- Supports one side of a removable battery shelf in a steel cabinet.
- Datum: the cabinet wall's inner face and its front edge.
- Wall: 3 mm steel, 259 mm deep at this height.
- Shelf: 4 mm sheet that lies on top. Its middle part has lips bent down, which begin 75 mm from the wall.
- Three M6 screws come from above through shelf, slide strip, spacer and guide, 19 mm in all. They sit 22.5 mm from the wall at 82 and 222 mm from the front, and 56.5 mm from the wall at 24 mm.
- Nobody can hold a nut underneath.
- Load: half of a 60 kg battery, doubled for bumps.
- Each machine has a left and a right one, 600 a year in all; one piece for both is welcome.

A ledge is all that's asked for, and 70 x 6 mm flat bar already has the right section. Sawn to 236 mm in S235, it needs only three holes and welds to the wall along its edge.

Doubled, half the battery is about 590 N. Acting at worst on the bar's inner edge, 70 mm from the wall, it gives 41 N m, or 29 MPa over the bar's length. So the thread sets the thickness, not the load: 6 mm holds six turns of M6, and a 25 mm screw just fills it after 19 mm of shelf and guide. The tapped holes replace the nuts that nobody could reach.

At 70 mm the bar stops 5 mm short of the shelf's lips, and it carries the outer screw at 56.5 mm. Its holes go right through, so the same piece turned over fits the other side.

The part in CadQuery (millimetres):

```python
"""Shelf bearer, drawn as the right one: the wall's inner face is at x = 387.5, its front edge at y = -62, and z = 0 is the middle of the bar's thickness."""

import cadquery as cq

HALF = 392
SKIN_T = 1.5
INNER = HALF - SKIN_T
WALL_T = 3
WALL_FRONT = -62
SHELF_T = 4
SHELF_BACK = 190
BEARER = (70, 6)
GUIDE_Y, GUIDE_SCREWS = (WALL_FRONT + 2 * SHELF_T, SHELF_BACK - 2 * SHELF_T), [(365, 20), (365, 160), (331, -38)]  # x and y of the screws; the last one's spacer stops the battery when it is drawn 150 out

WALL_X = INNER - WALL_T

w, t = BEARER
result = (
    cq.Workplane("XY")
    .moveTo(WALL_X - w / 2, sum(GUIDE_Y) / 2)
    .rect(w, GUIDE_Y[1] - GUIDE_Y[0])
    .pushPoints(GUIDE_SCREWS)
    .circle(6 / 2)
    .extrude(t / 2, both=True)
)
```
